Top cover of a small toy robot with a spinning weapon. Datum: x forward and y left of the robot's middle, z up from the floor, mm.

- Chassis rim at z 16.1, 64 x 91.2, open 17.2 wide from the front back to x 9.
- Tyres, 18 across, at x 21 and -35, z 9, in channels y 35.2 to 44.1.
- Front axles (2 mm, x 21, z 9) and gear pins (1 mm, x 13.1) lie in open-topped slots and need capping.
- Weapon motor, 12 x 10 x 15, lies across at x -6.5, z 19.2, tail to the right, its lower half seated; its belt leaves forward at y 3.
- Two weapon plates, inner faces at y ±8.7, screw on at x 10.5, z 20.5.
- Screws from below at (-27.4, ±30) and (8.3, ±21.3), in 4.05 sockets with floors at z 7.5.
- Infrared receiver at x -23.2 looks up.
- Six magnet pockets need closing.
- Two wheel motors, of the weapon motor's size, lie across at x 21, z 9, outer ends at y ±26.6, lower halves seated; they need holding down.
- So do the power switch at (-3, 29.6), top at z 8.6, and the receiver's board, top at z 14.65, on pegs at (-22.2, ±21.7). The board's plugs reach z 16.2.
- Another robot's hammer lands at 1.4 m/s.

150,000 a year.

The motor's top stands at z 24.2, well over the rim, so a flat lid can't cover it. I make the lid a 1.4 mm ABS plate with an arched cowl over the motor and a round hump on the right for its tail. The arch also spreads a hammer's blow better than a flat roof.

The shafts, motors, magnets, switch and board that the chassis leaves open at the top are held by ribs and posts hanging from the lid: caps for axles and gear pins, the three motors' upper seats, keepers for the six magnets and the switch, and two posts over the board's pegs. Closing four screws therefore secures them too. Each screw boss ends in a 3.8 mm spigot that locates the lid in its socket.

Two lugs beside the belt's opening take the weapon plates' screws in 1.6 mm pilots. These holes run across the mould, so they cost two side pins; a slide forms the lattice in the hump's side. The cowl's rear slope has an opening for a window over the receiver. The lid is cut away over the tyres, which stand 0.5 mm higher than its plate.

The part in CadQuery (millimetres):

```python
"""White lid."""

from math import cos, radians, sin, sqrt, tan
import cadquery as cq

DRAFT = 0.6  # on every moulded face deeper than LAND
LAND = 3
BOTH = (1, -1)
SKIN, RIB = 1.4, 1.2
AXLE_Z = 9
JOURNAL = 2.15
MODULE = 0.4
PINION = 8
GEAR = 32
SET_IN, CAP = 0.08, 0.6  # shafts stand closer by some of their play; journal slots end CAP over their axes
STAGE = MODULE * (PINION + GEAR) / 2 - SET_IN
MOTOR_W = 12
MOTOR_H = 10
MOTOR_L = 15
PIN_INSET = 3
COMPOUND_AT = 1.5
JOURNAL_AT = 7.4
ROOF = 13.85
PCB_T = 0.8
PCB_W = 16
PCB_PEG = 21.7
EYE_X = -1
EYE_W = 6.6
EYE_L = 7.6
SCREW_SEAT, PILOT, BOSS_D = 6.3, 1.6, 4.2  # 2 mm thread-forming screws
SPIGOT_D = 3.8
SPIGOT_H = 0.9
MAGNET_D, MAGNET_T, MAGNET_AT = 5, 2, 1.6  # MAGNET_AT: from the robot's side or front face in to the magnet
SWITCH_SEAT = 5.1
SLIDE_SWITCH_H = 3.5  # body height, along the lever
W_HALF_L, W_HALF_W, W_RIM, W_TOP = 32, 45.6, 16.1, 17.5
W_FRONT_AXLE = 21
W_REAR_AXLE = -35
W_FACE = 26.6
NOTCH_X, NOTCH_Y = 9, 8.6
W_SCREWS = [(x, s * y) for x, y in ((-27.4, 30), (8.3, 21.3)) for s in BOTH]
W_PCB_X = -22.2
W_SWITCH = (-3, 29.6)
COWL_Y, COWL, COWL_BROW = 11, [(-30, W_TOP), (-16.5, 25.4), (2.4, 29.2)], 0.4  # three points of its arched roof; its open front leans back to x = COWL_BROW
HUMP_Y, HUMP_AT, HUMP_R, HUMP_EDGE = 20.5, (-5.3, 15.3), 11.8, 0.8
PANE_X = (-28.4, -22.2)
PANE_Y = 7.5
PANE_GATE = -24.2
SPIN_MOTOR, SPIN_FACE, SPIN_RING_Y = (-6.5, 19.2), -0.4, 3
UPRIGHT_BOLT = (10.5, 20.5)
LUG_Y = 4.6
RAIL_Z = 10.5
RAIL_MAGNET = 11
RAIL_X = (W_FRONT_AXLE + W_REAR_AXLE) / 2
FORK_Y = 27.5
FRONT_MAGNET_Z = 6.5
W_WELL = (W_FACE + JOURNAL_AT + RIB, W_HALF_W - 1.5)  # the channel in which wheels and ring run


def polar(r, angle, about=(0, 0)):
    return about[0] + r * cos(radians(angle)), about[1] + r * sin(radians(angle))


def block(x0, x1, y0, y1, z0, z1):
    """A block drawn from z0 to z1; deeper than LAND it narrows toward z1 by the draft."""
    depth = abs(z1 - z0)
    solid = (
        cq.Workplane("XY", origin=((x0 + x1) / 2, (y0 + y1) / 2, 0))
        .rect(abs(x1 - x0), abs(y1 - y0))
        .extrude(depth, taper=DRAFT if depth > LAND + 0.001 else 0)
    )
    return (solid if z1 > z0 else solid.mirror("XY")).translate((0, 0, z0))


def post(places, d, z0, z1):
    """Round bosses or holes from z0 to z1."""
    depth = abs(z1 - z0)
    way = cq.Vector(0, 0, 1 if z1 > z0 else -1)
    starts = [cq.Vector(x, y, z0) for x, y in places]
    if depth > LAND + 0.001:
        tip = d / 2 - depth * tan(radians(DRAFT))
        posts = [cq.Solid.makeCone(d / 2, tip, depth, p, way) for p in starts]
    else:
        posts = [cq.Solid.makeCylinder(d / 2, depth, p, way) for p in starts]
    return cq.Compound.makeCompound(posts)


def across(points, y0, y1):
    """A side view (x, z) drawn across from y0 to y1."""
    return cq.Workplane("XZ", origin=(0, y0, 0)).polyline(points).close().extrude(y0 - y1)


def rod(x, z, y0, y1, d):
    return cq.Workplane("XZ", origin=(x, y0, z)).circle(d / 2).extrude(y0 - y1)


def journal(x, z, y0, y1, d):
    """Room for a shaft under the cap of its journal."""
    r = d / 2
    return block(x - r - 0.2, x + r + 0.2, y0, y1, z, z + r)


def motor_room(x, z, y0, y1):
    """An N20 can's section with 0.05 of play, drawn across."""
    flats = cq.Workplane("XZ", origin=(x, y0, z)).rect(MOTOR_W + 1, MOTOR_H + 0.1).extrude(y0 - y1)
    return rod(x, z, y0, y1, MOTOR_W + 0.1).intersect(flats)


def motor_seat(x, z, face, way, root, rib):
    """One half of a motor's seat, hanging from the height root: a wall at its face and a cradle."""
    reach = MOTOR_W / 2 + RIB + 0.1
    wall = block(x - 4.2, x + 4.2, face, face + way * RIB, root, z + CAP)
    return wall.union(block(x - reach, x + reach, face - way * rib, face - way * (rib + RIB), root, z))


def drive_seat(side):
    """One half of a wheel drive's seat: the motor, and journals for the axle and for the compound gear."""
    x, pin_x, low = W_FRONT_AXLE, W_FRONT_AXLE - STAGE, AXLE_Z + CAP
    y = lambda d: side * (W_FACE + d)
    tail = COMPOUND_AT - PIN_INSET - 0.1
    return (
        motor_seat(x, AXLE_Z, y(0), side, W_RIM, 9)
        .union(block(pin_x - 1.8, x, y(0), y(RIB), W_RIM, low))
        .union(block(pin_x - 1.8, pin_x + 1.7, y(tail), y(RIB), W_RIM, low))
        .union(block(pin_x - 1.8, x + 2.6, y(JOURNAL_AT), y(JOURNAL_AT + RIB), W_RIM, low))
        .cut(motor_room(x, AXLE_Z, y(0), y(-MOTOR_L)))
        .cut(journal(x, AXLE_Z, y(-0.1), y(RIB + 0.1), 4.1))
        .cut(journal(x, AXLE_Z, y(JOURNAL_AT - 0.2), y(JOURNAL_AT + RIB + 0.2), JOURNAL))
    )


def cowl_roof(inset=0.0):
    """All that lies under the cowl's arched roof, or under a face inset below it."""
    arc = cq.Edge.makeThreePointArc(*[cq.Vector(x, z, 0) for x, z in COWL])
    center = arc.arcCenter()
    return rod(center.x, center.y, -COWL_Y - 1, COWL_Y + 1, 2 * (arc.radius() - inset))


def cowl(inset=0.0):
    """The raised cover over the spinner's motor, with the round hump for its tail; inset gives the room under it."""
    (rear, _), _, (front, top) = COWL
    low = W_RIM - bool(inset)
    part = block(
        PANE_X[1] + inset if inset else rear - 1.5, front + 0.4 * bool(inset),
        inset - COWL_Y, COWL_Y - inset, low, top + 1,
    ).intersect(cowl_roof(inset))
    hump = block(
        rear, front - inset, inset - HUMP_Y, (2 if inset else 0.6) - COWL_Y, low, top
    ).intersect(rod(*HUMP_AT, -HUMP_Y - 1, 0, 2 * (HUMP_R - inset)))
    if not inset:
        hump = hump.faces("<Y").edges("not %LINE").fillet(HUMP_EDGE)
    part = part.union(hump)
    if inset != SKIN:  # the leaning front, on which the uprights lie
        lean = across([(front, W_TOP), (front + 1, W_TOP), (front + 1, top), (COWL_BROW, top)], -HUMP_Y, HUMP_Y)
        part = part.cut(lean.intersect(block(rear, front + 2, -COWL_Y - 0.2, COWL_Y + 0.2, top, W_TOP)))
    return part


front, foot = COWL[2][0], HUMP_AT[0] - sqrt(HUMP_R ** 2 - (W_TOP - HUMP_AT[1]) ** 2)
bolt_x, bolt_z = UPRIGHT_BOLT

left = [(-W_HALF_L, W_HALF_W), (W_HALF_L, W_HALF_W), (W_HALF_L, NOTCH_Y), (NOTCH_X, NOTCH_Y)]
lid = (
    cq.Workplane("XY", origin=(0, 0, W_RIM))
    .polyline(left + [(x, -y) for x, y in left[::-1]])
    .close()
    .extrude(W_TOP - W_RIM)
    .union(cowl())
    .cut(cowl(SKIN))
    # for the window
    .cut(block(PANE_X[0] - 0.06, PANE_X[1] + 0.06, -PANE_Y - 0.06, PANE_Y + 0.06, W_TOP + 6, W_TOP))
    # for the receiver
    .cut(block(PANE_X[0] + 1, W_PCB_X + EYE_X + EYE_W / 2, -EYE_L / 2, EYE_L / 2, W_RIM, W_RIM + 3))
    # for the stub of the window's gate
    .cut(block(PANE_GATE - 1.1, PANE_GATE + 1.1, PANE_Y - 0.6, PANE_Y + 0.7, W_RIM, W_TOP + 1.2))
    # room for the chips and plugs
    .cut(block(W_PCB_X - PCB_W / 2 + 0.3, W_PCB_X + PCB_W / 2, -PCB_PEG + 1.6, PCB_PEG - 1.6, W_RIM, W_RIM + 0.45))
    .cut(block(front - 1, NOTCH_X + 1, SPIN_RING_Y - 1.3, SPIN_RING_Y + 1.3, W_RIM, W_TOP))
)

for s in BOTH:
    outer = block(
        W_FRONT_AXLE - 2.6, W_FRONT_AXLE + 2.6, s * (W_WELL[1] + 0.1), s * (W_HALF_W - 0.1), W_RIM, AXLE_Z + CAP
    ).cut(journal(W_FRONT_AXLE, AXLE_Z, s * (W_WELL[1] - 0.3), s * (W_HALF_W + 1), JOURNAL))
    lid = (
        lid.cut(block(W_FRONT_AXLE - 7, W_FRONT_AXLE + 8, s * (W_WELL[0] + 1.8), s * W_WELL[1], W_RIM, W_TOP))
        .cut(block(-W_HALF_L - 1, W_REAR_AXLE + 7.5, s * W_WELL[0], s * W_WELL[1], W_RIM, W_TOP))
        .union(block(bolt_x - 2.6, bolt_x + 2.6, s * LUG_Y, s * (NOTCH_Y + 0.1), W_RIM, bolt_z + 2.6))  # lug for an upright
        .union(drive_seat(s))
        .union(outer)
    )

# Ribs that shut the magnets in their pockets
near, far = MAGNET_AT + 0.2, MAGNET_AT + MAGNET_T - 0.2
for s in BOTH:
    for k in BOTH:
        x = RAIL_X + k * RAIL_MAGNET
        lid = lid.union(
            block(x - 1.8, x + 1.8, s * (W_HALF_W - near), s * (W_HALF_W - far), W_RIM, RAIL_Z + MAGNET_D / 2 + 0.1)
        )
    lid = lid.union(
        block(
            W_HALF_L - far, W_HALF_L - near, s * FORK_Y - 1.8, s * FORK_Y + 1.8,
            W_RIM, FRONT_MAGNET_Z + MAGNET_D / 2 + 0.1,
        )
    )

lid = lid.cut(rod(bolt_x, bolt_z, -10, 10, PILOT))

# The upper half of the spinner motor's seat, with a stop at its tail, clear of the terminals
spin_x, spin_z = SPIN_MOTOR
spin_tail = SPIN_FACE - MOTOR_L - 0.15
spin_seat = (
    motor_seat(spin_x, spin_z, SPIN_FACE, 1, COWL[2][1], 6)
    .union(block(spin_x - 1.5, spin_x + 1.5, spin_tail, spin_tail - RIB, COWL[2][1], spin_z + 2.7))
    .cut(motor_room(spin_x, spin_z, SPIN_FACE, SPIN_FACE - MOTOR_L))
    .cut(journal(spin_x, spin_z, SPIN_FACE - 0.1, SPIN_FACE + RIB + 0.1, 4.1))
    .intersect(cowl(0.5))
)

switch_x, switch_y = W_SWITCH
screw_seat = SCREW_SEAT + RIB
spigot_root = screw_seat + SPIGOT_H + 0.1
lid = (
    lid.union(spin_seat)
    .union(post([(W_PCB_X, s * PCB_PEG) for s in BOTH], 3, W_RIM, ROOF + PCB_T))
    # a rib that holds the power switch down in its socket, beside its pins
    .union(
        block(
            switch_x - 3, switch_x + 3, switch_y + 0.7, switch_y + 0.7 + RIB + 0.1,
            W_RIM, SWITCH_SEAT + SLIDE_SWITCH_H + 0.1,
        )
    )
    .union(post(W_SCREWS, BOSS_D, W_RIM, spigot_root))
    .union(post(W_SCREWS, SPIGOT_D, spigot_root, screw_seat))
    .cut(post(W_SCREWS, PILOT + 0.05, screw_seat, 14.5))
)

# The arched lattice in the hump's side and the hole in the cowl's
inner, outer = HUMP_R - 5.2, HUMP_R - 2
for k in range(7):
    a = 59 + 15 * k
    base, tip = (inner, outer - 0.5) if k % 2 else (outer, inner + 0.3)
    cell = [polar(base, a - 8.5, HUMP_AT), polar(base, a + 8.5, HUMP_AT), polar(tip, a, HUMP_AT)]
    lid = lid.cut(across(cell, -HUMP_Y - 1, SKIN + 0.2 - HUMP_Y))
lid = lid.cut(rod(-21.5, 19.6, -HUMP_Y - 1, 1 - COWL_Y, 1.6))

lid = (
    lid.cut(block(foot - 2, foot - 0.4, 1 - HUMP_Y, -COWL_Y - 0.5, W_TOP, W_RIM))  # vent behind the hump
    .cut(block(-8, -2, -HUMP_Y - 4, -HUMP_Y - 0.5, W_TOP, W_RIM))  # opening beside it
    .cut(post([(4.9, -HUMP_Y)], 1.8, W_TOP, W_TOP - 0.45))
)

result = lid
```
